A bench planer stands on four legs. This one holds up a rear corner; the same piece serves left and right.

- Datums: the base deck's top face and the planer's middle plane.
- The planer's flat side stands 56.5 mm from the middle plane. An M6 wing screw enters it 159 mm above the deck.
- Straight below that screw the deck has a 5.5 mm hole for an M5 bolt, 40.8 mm from the middle plane.
- Uncut wood passes 171 mm above the deck; stay below it.
- Below 149 mm the space is free inward to 48 mm from the middle plane, and at the deck to 25 mm.
- Loads at the wing screw, taken one at a time: 220 N down, 15 N along the feed, 25 N sideways.
- Indoor workshop, wood dust.
- 60,000 a year.

The leg joins a vertical face to a horizontal deck, so one pressing does it: 2.28 mm DC01 steel, stamped, folded and painted.

The web is 18 mm wide. Flanges make it a channel 9 mm deep up to 148 mm, where they end below the planer's flat side. Above that the web is plain and lies flat under the wing screw, with a 6.6 mm hole. The foot folds inward 27 mm and has its own side lips; the 11 mm flat between them takes the M5 head.

The web's flanges and the foot's lips stop short of the foot bend, so the folds don't meet. That leaves a bare strip 11 x 2.28 mm, the weakest section. The foot bears inside the bend, so 220 N down gives 9 + 220 x 2.3 / 9.6 = 62 MPa. Along the feed it sees 15 x 159 / 46 = 52 MPa. Sideways it sees 25 x 159 / 9.6 = 414 MPa, or half with the top held upright: missed, as DC01 yields near 200 MPa. The bend needs a gusset.

The part in CadQuery (millimetres):

```python
"""Rear leg.

y runs up from the deck's top face; z runs inward from the leg's outer face, 58.78 mm from the planer's middle plane.
The heights in LEGS count from the base's underside, 12 mm below the deck's top face.
"""

import cadquery as cq

DECK = 12
LEG_W, LEG_T, LEG_R, LEG_SIDE, LEG_FOOT, FOOT_SIDE, FOOT_HOLE = 18, 2.28, 1.2, 9, 27, 7.5, 18
LEG_WEB, LEG_NOTCH = LEG_W / 2 - LEG_T - LEG_R, 8
LEGS = {"front": dict(x=-108.5, top=177, screw=168, side=122), "rear": dict(x=142, top=180, screw=171, side=160)}


def flange(start, end, height, t, r):
    """Sheet bent up square from an edge of a flat that lies on z = 0, left of the edge."""
    way = cq.Vector(*end) - cq.Vector(*start)
    return (
        cq.Workplane(cq.Plane(origin=(*start, 0), xDir=(way.y, -way.x, 0), normal=way * -1))
        .moveTo(-1, 0)
        .lineTo(0, 0)
        .tangentArcPoint((r + t, r + t), relative=False)
        .lineTo(r + t, height)
        .lineTo(r, height)
        .lineTo(r, r + t)
        .tangentArcPoint((0, t), relative=False)
        .lineTo(-1, t)
        .close()
        .extrude(-way.Length)
    )


def leg_web(kind):
    """The leg's flat face; y runs up from the deck."""
    top, side = (LEGS[kind][key] - DECK for key in ("top", "side"))
    low, shoulder = LEG_T + LEG_R, side + 2.5
    head = (
        cq.Workplane("XY")
        .box(LEG_W, top - shoulder, LEG_T, centered=(True, False, False))
        .translate((0, shoulder, 0))
        .edges("|Z and <Y")
        .fillet(1)
        .edges("|Z and >Y")
        .fillet(1.5)
    )
    strip = (
        cq.Workplane("XY")
        .box(2 * LEG_WEB, shoulder + 2 - low, LEG_T, centered=(True, False, False))
        .translate((0, low, 0))
    )
    return head.union(strip)


kind = "rear"

side, screw, bend = LEGS[kind]["side"] - DECK, LEGS[kind]["screw"] - DECK, LEG_T + LEG_R

piece = leg_web(kind).union(flange((-LEG_WEB, bend), (LEG_WEB, bend), LEG_FOOT, LEG_T, LEG_R))

leg_side = flange((LEG_WEB, LEG_NOTCH + 1), (LEG_WEB, side), LEG_SIDE, LEG_T, LEG_R)
foot_side = flange(
    (LEG_WEB, -LEG_FOOT), (LEG_WEB, -(LEG_NOTCH - 2)), FOOT_SIDE, LEG_T, LEG_R
).rotate((0, 0, 0), (1, 0, 0), -90)
for lip in (leg_side, foot_side):
    piece = piece.union(lip).union(lip.mirror("YZ"))

screw_hole = cq.Workplane("XY").center(0, screw).circle(6.6 / 2).extrude(3, both=True)
foot_hole = cq.Workplane("XZ").center(0, FOOT_HOLE).circle(5.5 / 2).extrude(3, both=True)

result = piece.cut(screw_hole).cut(foot_hole)
```
